Please design the rear half of a humanoid robot's trunk skin. Heights are from the waist joint's centre, and depths are behind it; sideways is ± from the middle.

- The front half meets it at depth 0 and has two screw bosses at height 292, ±49, 30 mm in front.
- M3 threads wait at height 119, ±57, depth 45, and at 291, ±69, depth 12.
- Two 30 mm fans, height 237, ±17, end at depth 61. A separate grille, 2.4 mm thick, 48 high and 78 wide, covers them from height 221. Two 2.2 mm tapping screws hold it at height 262, ±29.
- Ethernet, USB-C, power and stop sockets lie between heights 275 and 295, within 22 mm of the middle.
- The feet of a carrying grip, 7 mm wide, come out at height 260, ±57.
- Shoulder drives, 66 mm across, leave at height 254, ±86, tilted up 15°.
- The battery door fills the left flank from height 122 to 205, and from 38 mm in front to depth 38.
- Two lifting eyes, 8 mm across at the foot, rise out of the shoulders at ±69, depth 0.
- The neck nods about height 308.

It is used indoors; 4,000 a year.

Nearly everything here must open to the rear, so I mould the cover in PC-ABS with one straight pull backward. Ports, grip slots, fan opening and the twenty air slots at the shoulders all form along that pull without slides. The wall is 2.4 mm, in the spine's band too, with 1.5° of draft.

The back is almost flat at 68 mm, falling 3° to each side, with a band down the spine raised 1.5 mm in the middle. The band is flat, and the core rises under it to leave 2.4 mm. A core that did not follow it would make the wall there 3.9 mm in the middle and up to 6.4 mm at the edges, which would leave sink marks and take about seven times the cooling time. The grille sits in a pocket in that band, its floor 67.5 mm deep and 2.4 mm thick, behind the fans.

Six sunk screws hold the cover: four go into the M3 threads, and two run through bosses that reach 30 mm past the parting to the front half. The grip's slots are 8.4 mm wide, 0.7 mm clear of each foot. Their top outer corners leave a web of 2.4 mm to the second air slot. With the upper five air slots on each side 2 mm further in, it would be only about 0.4 mm, which would not fill or last.

Behind the neck stands a fixed panel, 46 mm wide and curved to a 51 mm radius about the nodding axis, so the neck's own cover can swing past it. Flat-faced rims surround the shoulder drives, 1 mm past their output faces. They are round only at the bottom; above that the wider trunk makes them about 83 mm high and 43 mm deep in this half. Square to the drives, their faces would lie along the pull without draft, so they lean 0.7°, which takes 0.5 mm off at the deepest point.

The model, in build123d:

```python
"""Back cover. X is the height above the waist joint's centre, Y points to the robot's right and Z forward, so depths are negative."""

import math
from collections import namedtuple
from functools import cache
from build123d import *

SHOULDER_AT, SHOULDER_TILT = (86, 254), 15  # output face of the shoulder pitch
NECK_Z = 308


def shoulder_face(s):
    return Pos(0, s * SHOULDER_AT[0], SHOULDER_AT[1]) * Rot(s * SHOULDER_TILT, 0, 0)


WALL, DRAFT = 2.4, 1.5  # of the moulded covers
FAR, SPANS = 400, 20


def section(x, y0, y1, z0, z1, n, mid, slope, rake, side):
    """The outline across X at x, above (side 1) or below (-1) its widest line. n: 2 an ellipse, 6 nearly square, for (above, below).
    slope, rake: its draft across and along X."""
    y, half = (y0 + y1) / 2, (y1 - y0) / 2
    high, power = (z1 - mid, n[0]) if side > 0 else (z0 - mid, n[1])
    lean = min(slope * abs(high), 0.6 * half)
    turns = [k * math.pi / SPANS for k in range(SPANS + 1)]
    rises = [0, *(math.sin(t) ** (2 / power) for t in turns[1:-1]), 0]
    poles = [(x + rake * abs(high) * r, y + (half - lean * r) * math.copysign(abs(math.cos(t)) ** (2 / power), math.cos(t)), mid + high * r) for t, r in zip(turns, rises)]
    curve = Edge.make_bspline(poles, [0] * 4 + list(range(2, SPANS - 1)) + [SPANS] * 4, 3)
    return Wire([curve, Edge.make_line((x, y0, mid), (x, y1, mid))])


def rounded(row, depth, how):
    """Rows that close an end over depth: a "dome", or a barrel about "y" or "z" whose edge is as round as the section's."""
    x, y0, y1, z0, z1, n = row
    y, out = (y0 + y1) / 2, []
    for f in (0.1, 0.2, 0.3, 0.4, 0.5, 0.6, 0.7, 0.8, 0.87, 0.93, 0.97, 0.99, 1):
        up, down = ((1 - (1 - f * f) ** (p / 2)) ** (1 / p) for p in n)
        fy, f0, f1 = {"dome": (f, f, f), "y": (up, f, f), "z": (f, down, up)}[how]
        out.append((x + depth * (1 - math.sqrt(1 - f * f)), y + (y0 - y) * fy, y + (y1 - y) * fy, z0 * f0, z1 * f1, n))
    return out


def even(rows):
    """Rows at even steps, on curves that pass through the given ones and never overshoot them."""
    flat = [(*r[:5], *r[5]) for r in rows]
    steps = [math.hypot(b[0] - a[0], max(abs(v - u) for u, v in zip(a[1:5], b[1:5]))) for a, b in zip(flat, flat[1:])]
    rates = [[(v - u) / h for u, v in zip(a, b)] for a, b, h in zip(flat, flat[1:], steps)]
    slopes = [rates[0], *([2 * p * q / (p + q) if p * q > 0 else 0 for p, q in zip(a, b)] for a, b in zip(rates, rates[1:])), rates[-1]]
    out, count = [], min(max(round(sum(steps) / 9), 12), 30)
    for i in range(count):
        s, k = i * sum(steps) / (count - 1), 0
        while k < len(steps) - 1 and s > steps[k]:
            s, k = s - steps[k], k + 1
        t, h = s / steps[k], steps[k]
        r = [(1 + 2 * t) * (1 - t) ** 2 * a + t * (1 - t) ** 2 * h * p + t * t * (3 - 2 * t) * b + t * t * (t - 1) * h * q
             for a, b, p, q in zip(flat[k], flat[k + 1], slopes[k], slopes[k + 1])]
        out.append((*r[:5], (r[5], r[6])))
    return out


def neighbours(rows):
    return [(rows[max(k - 1, 0)], rows[min(k + 1, len(rows) - 1)]) for k in range(len(rows))]


def body(rows, side, inset=0.0, start=None, end=None):
    """The half on that side of Z = 0 of a smooth solid through rows (x, y0, y1, z0, z1, n). start, end: (depth, kind) closes that end.
    With inset: the room so far under the skin, which reaches 1 past the parting and past an open end."""
    rows = [(*r[:5], r[5] if isinstance(r[5], tuple) else (r[5], r[5])) for r in rows]
    rows = [(r[0], *(r[i] + inset * math.hypot(1, (b[i] - a[i]) / (b[0] - a[0])) * (1 if i % 2 else -1) for i in range(1, 5)), r[5])
            for r, (a, b) in zip(rows, neighbours(rows))]
    for way, how in ((1, start), (-1, end)):
        first, rest = (rows[0], rows[1:]) if way > 0 else (rows[-1], rows[-2::-1])
        first = (first[0] + way * (inset if how else -bool(inset)), *first[1:])
        rows = ((rounded(first, way * max(how[0] - inset, 1), how[1]) if how else [first]) + rest)[::way]
    rows = even(rows)
    steep = [min(math.hypot(1, max(abs(b[1] - a[1]), abs(b[2] - a[2])) / (b[0] - a[0])), 4) for a, b in neighbours(rows)]
    middle, half = (rows[-1][0] + rows[0][0]) / 2, (rows[-1][0] - rows[0][0]) / 2
    return Solid.make_loft([section(*r, -side * bool(inset), slant(DRAFT) * s, slant(0.8) * (middle - r[0]) / half, side) for r, s in zip(rows, steep)])


def slant(degrees):
    return math.tan(math.radians(degrees))


def axes(origin, x, z):
    return Plane(origin, x, z).location


def beyond(origin, normal):
    """All that lies on that side of a plane."""
    return Solid.make_cylinder(FAR, FAR, Plane(origin, z_dir=normal))


def peg(origin, way, length, d0, d1=None):
    """A cylinder, or a cone from diameter d0 to d1."""
    at = Plane(origin, z_dir=way)
    return Solid.make_cylinder(d0 / 2, length, at) if d1 is None else Solid.make_cone(d0 / 2, d1 / 2, length, at)


def prism(points, z0, z1, at=Plane.XY):
    return at * Solid.extrude(Face(Wire.make_polygon([(*p, z0) for p in points])), (0, 0, z1 - z0))


def drafted(points, z0, z1, taper):
    """A polygon at z0 that narrows by taper degrees toward z1 (negative: it widens)."""
    corners = [complex(*p) for p in points]
    turn = math.copysign(1, sum((a.conjugate() * b).imag for a, b in zip(corners, corners[1:] + corners[:1])))
    inward = [(b - a) / abs(b - a) * 1j * turn for a, b in zip(corners, corners[1:] + corners[:1])]
    moved = [p + abs(z1 - z0) * slant(taper) * (a + b) / (1 + (a.conjugate() * b).real) for p, a, b in zip(corners, inward[-1:] + inward[:-1], inward)]
    low, high = [(p.real, p.imag, z0) for p in corners], [(p.real, p.imag, z1) for p in moved]
    sides = [[low[k - 1], low[k], high[k], high[k - 1]] for k in range(len(low))]
    return Solid(Shell([Face(Wire.make_polygon(outline)) for outline in (low, high, *sides)]))


def oblong(x0, x1, y0, y1):
    return [(x0, y0), (x1, y0), (x1, y1), (x0, y1)]


def paired(*points):
    """An outline or a set of places, from the half of it on +Y."""
    return [*points, *((x, -y) for x, y in points[::-1] if y)]


def one(shape):
    """The largest solid of a boolean's result."""
    return max((s for part in (shape if isinstance(shape, list) else [shape]) for s in part.solids()), key=lambda s: s.bounding_box(optimal=False).diagonal)


def halved(shape, side, inset):
    return one(shape.cut(beyond((0, 0, -side * bool(inset)), (0, 0, -side))))


def centred(*rows):
    """Rows (x, half width, z0, z1, n) of a body that is the same to both sides."""
    return [(x, -half, half, z0, z1, n) for x, half, z0, z1, n in rows]


UPRIGHT = axes((0, 0, 0), (0, 0, 1), (1, 0, 0))  # covers of the trunk: X up, Z forward
TORSO_ROWS = centred((54, 44, -46, 46, 2.6), (76, 62, -58, 56, 3), (102, 77, -67, 66, 3.4), (128, 85, -71, 72, (3.3, 3.7)),
                     (160, 89, -73, 78, (3.1, 3.8)), (192, 92, -73, 82, (3, 3.8)), (220, 97, -73, 82, (2.8, 3.4)), (250, 95, -73, 76, (2.8, 3.2)),
                     (270, 92, -69, 68, 3), (290, 84, -57, 58, 2.8), (301, 67, -52, 52, 2.9), (314, 56, -46, 44, 3), (330, 47, -24, 24, 3))
BACK_X, BACK_FOLD, CHEST_X = 68, 3, 77  # the flat shield of the back, and how it falls to the sides
SPINE, SPINE_RISE = paired((76, 18), (120, 24), (175, 31), (222, 38), (254, 47), (271, 43)), 1.5  # the raised band down the back
SOCKET_D, SOCKET_PROUD = 79, 1  # the shoulder's round socket, and how far it stands past the output face
COLLAR_Z, COLLAR_HALF, NAPE_R, NAPE_HALF, NAPE_TOP = 305, 43.5, 51, 23, 346  # the neck's opening, and the fixed panel behind the neck


def on_trunk(at):
    return UPRIGHT.inverse() * at


def face_plane(at, s, ahead):
    """Origin and normal, for the trunk's covers, of the plane so far ahead of a shoulder's or hip's output face."""
    origin = on_trunk(at * Pos(0, s * ahead, 0)).position
    return origin, on_trunk(at * Pos(0, s * (ahead + 1), 0)).position - origin


@cache
def torso_skin(side, inset=0.0):
    skin = body(TORSO_ROWS, side, inset)
    if side < 0:
        x = inset - BACK_X
        skin = one(skin.cut(prism([(-FAR, x + FAR * slant(BACK_FOLD)), (0, x), (FAR, x + FAR * slant(BACK_FOLD)), (0, -FAR)], 0, FAR, Plane.YZ)))
        edge = 0.64 * inset  # the core rises under the band, and keeps the wall at its sloping edge too
        low, high = min(SPINE)[0] + edge, max(SPINE)[0] - edge
        band = [(min(max(up, low), high), y - math.copysign(edge, y)) for up, y in SPINE]
        rise = drafted(band, x - SPINE_RISE, x + 18, -25)
        skin = one(skin.fuse(one(rise.intersect(body(TORSO_ROWS, side, inset - SPINE_RISE)))))
    else:
        skin = one(skin.cut(beyond((0, 0, CHEST_X - inset), (0, 0, 1))))
    for s in (1, -1):
        origin, normal = face_plane(shoulder_face(s), s, SOCKET_PROUD + bool(inset))
        socket = peg(origin + normal * 2, -normal, 30, SOCKET_D - 2 * inset, SOCKET_D + 14 - 2 * inset)
        skin = one(one(skin.fuse(halved(socket, side, inset))).cut(beyond(origin, normal + Vector(0, 0, side * slant(0.7)))))  # the face leans, for draft
    past = bool(inset)
    skin = one(skin.cut(drafted(oblong(COLLAR_Z + past, FAR, past - COLLAR_HALF, COLLAR_HALF - past), -2 * side, 80 * side, -0.7)))
    if side < 0:
        nape = peg((NECK_Z, -FAR / 2, 0), (0, 1, 0), FAR, 2 * (NAPE_R - inset))
        skin = one(skin.fuse(one(nape.intersect(drafted(oblong(COLLAR_Z - 4, NAPE_TOP + past, -NAPE_HALF - past, NAPE_HALF + past), past, -80, 0.7)))))
    return skin


def half_section(*points):
    """The face that is turned about Z, from (diameter, z) points."""
    return Face(Wire.make_polygon([(d / 2, 0, z) for d, z in points]))


POST_D = 6.2
BATTERY_Z = 162
BAY_POSTS = paired((119, 57))
EYE_POSTS = paired((291, 69))
BOARD_POST = 45
EYE_POST = 12
HANDLE_AT = (260, 57)
Fixing = namedtuple("Fixing", "x y head joint d length grip floor", defaults=[None, 1.6])
Cover = namedtuple("Cover", "skin side fixings notches windows ribs pockets grooves", defaults=[()] * 6)
GROOVE_DEPTH, SEAM = 0.6, 1
WELL = {2.2: 4.8, 2.9: 6.1, 3: 6.1}


def pin(x, y, z, side, d):
    """A round core from z outward, with draft."""
    return peg((x, y, z), (0, 0, side), 120, d, d + 240 * slant(0.7))


def well(f):
    """The room for a screw's head and its driver, and the hole in its floor."""
    outline = [(0, -1), (f.d + 0.3, -1), (f.d + 0.3, f.floor), (WELL[f.d], f.floor), (WELL[f.d] + 240 * slant(0.7), f.floor + 120), (0, f.floor + 120)]
    return Solid.revolve(half_section(*((d, f.head * z) for d, z in outline)), 360, Axis.Z).moved(Pos(f.x, f.y, f.joint))


def through(x, y, side, d, near=0):
    return peg((x, y, side * near), (0, 0, side), 120, d)


def opening(points, side, near):
    """A window of that outline, in a wall that lies beyond near."""
    return drafted(points, side * near, side * 100, -0.7)


def grown(points, by):
    (x0, x1), (y0, y1) = ((min(v), max(v)) for v in zip(*points))
    return [(x + by * (2 * x - x0 - x1) / (x1 - x0), y + by * (2 * y - y0 - y1) / (y1 - y0)) for x, y in points]


def sunk(cover, wall):
    """What stands inward round wells and pockets, with that wall."""
    side = cover.side
    return [*(pin(f.x, f.y, f.joint + side * f.floor * (1 - wall / WALL), side, WELL[f.d] + 1.1 * wall) for f in cover.fixings if f.head == side),
            *(drafted(grown(points, 0.8 * wall), side * (floor - 0.8 * wall), side * 120, -3) for points, floor in cover.pockets)]


def pilots(cover):
    """The holes that the other half's screws cut into."""
    return [peg((f.x, f.y, f.grip - cover.side), (0, 0, cover.side), f.length - f.floor - abs(f.grip - f.joint) + 1.7, 0.8 * f.d)
            for f in cover.fixings if f.head != cover.side and f.grip is not None]


def moulded(cover):
    skin, side = cover.skin, cover.side
    heads, tips = [f for f in cover.fixings if f.head == side], [f for f in cover.fixings if f.head != side and f.grip is not None]
    inward = [*sunk(cover, WALL), *(pin(f.x, f.y, f.grip, side, 1.9 * f.d) for f in tips), *cover.ribs]
    openings = [*cover.windows, *(drafted(points, side * floor, side * 120, -3) for points, floor in cover.pockets), *(well(f) for f in heads), *pilots(cover)]
    with BuildPart() as p:
        add(skin(side))
        add(one(skin(side, WALL).cut(*inward)) if inward else skin(side, WALL), mode=Mode.SUBTRACT)
        for hollows in (*cover.notches, openings):
            if hollows:
                add(hollows, mode=Mode.SUBTRACT)
        for groove in cover.grooves:
            add(groove.cut(skin(side, GROOVE_DEPTH)), mode=Mode.SUBTRACT)
        for f in (f for f in heads if f.joint * side < 0):  # a boss that reaches past the parting
            boss = one(pin(f.x, f.y, f.joint, side, WELL[f.d] + 1.1 * WALL).cut(beyond((0, 0, 0), (0, 0, side))))
            add(boss.cut(well(f)))
    return p.part


def ring_groove(x, y, side, d):
    return one(through(x, y, side, d + SEAM).cut(through(x, y, side, d - SEAM)))


TORSO_FIXINGS = [*(Fixing(*s, -1, 30, 2.9, 9.5, 30) for s in paired((292, 49))), *(Fixing(*s, -1, -EYE_POST, 3, 6) for s in EYE_POSTS),
                 *(Fixing(*s, side, side * BOARD_POST, 3, 6) for s in BAY_POSTS for side in (1, -1))]
DOOR = (BATTERY_Z - 40, BATTERY_Z + 43, 38)  # bottom, top, half depth
VENT = paired((221, 18), (255, 39), (269, 35))
VENT_X = 67.5
VENT_SCREWS = paired((262, 29))
VENT_SLOTS = (226, 3.6, 7, 16, 2.5)  # lowest row, pitch, rows, its half width, and how much wider each next one is
SHOULDER_SLOTS = [(z - 4.8 * k, y + dy * k) for z, y, dy in ((281, 67, 1), (248, 73, 1.4)) for k in range(5)]  # the upper five keep a web to the grip's slots
BACK_HOLES = [(227, 64, 3.5, 60), (90, 29, 3.5, 56), (224, 29, 3.5, 63), (70, 17, 3.5, 48), (70, 25, 5, 46), (291, 36, 2.5, 48), (280, 38, 2.5, 56)]  # height, distance to each side, diameter, depth where the cut begins
PORTS = {"Ethernet": (284, -13.5, 18, 17), "USB": (292, 12.5, 6.8, 12.8), "outlets": (280.5, 12.5, 12, 13.4), "stop": (290, 0.3, 5.4, 7), "5 V": (282, 0.3, 5.4, 7)}  # height, distance to the left, high, wide


def torso_cover(side, **features):
    bottom, top, depth = DOOR
    doorway = prism([(bottom - 0.9, -side), (bottom - 0.4, side * (depth + 0.4)), (top + 0.4, side * (depth + 0.4)), (top + 0.9, -side)], 66, 120, Plane.XZ)
    eyes = [peg((x + POST_D / 2 - 0.5, y, 0), (1, 0, 0), 20, 9) for x, y in EYE_POSTS]
    return Cover(torso_skin, side, TORSO_FIXINGS, [doorway, *eyes], **features)


def back_cover():
    low, pitch, rows, half, step = VENT_SLOTS
    slots = [opening([(z - 0.4, s * (y - 4)), (z + 1.4, s * (y - 4)), (z + 2.6, s * (y + 4)), (z + 0.8, s * (y + 4))], -1, 30) for z, y in SHOULDER_SLOTS for s in (1, -1)]
    ports = [opening(oblong(z - high / 2, z + high / 2, -y - wide / 2, -y + wide / 2), -1, 48) for z, y, high, wide in PORTS.values()]
    holes = [through(z, s * y, -1, d, near) for z, y, d, near in BACK_HOLES for s in (1, -1)]
    slots += [opening(oblong(HANDLE_AT[0] - 9, HANDLE_AT[0] + 16, y - 4.2, y + 4.2), -1, 48) for y in (HANDLE_AT[1], -HANDLE_AT[1])]
    return torso_cover(-1, windows=[*slots, *ports, *holes, opening(paired((low - 1, half), (low + rows * pitch - 1, half + rows * step - 1)), -1, 60),
                                    *(through(*s, -1, 1.8, VENT_X - 6.5) for s in VENT_SCREWS)],
                       ribs=[*(pin(*s, 6 - VENT_X, -1, 4.4) for s in VENT_SCREWS),
                             drafted(grown(VENT, 3.4), WALL - VENT_X, -120, -3)],  # keeps the raised core off the grille's pocket
                       pockets=[(grown(VENT, 0.4), VENT_X)],
                       grooves=[ring_groove(285, y, -1, 8) for y in (29, -27)])


@cache
def make_back_cover():
    return moulded(back_cover())


result = make_back_cover()
```
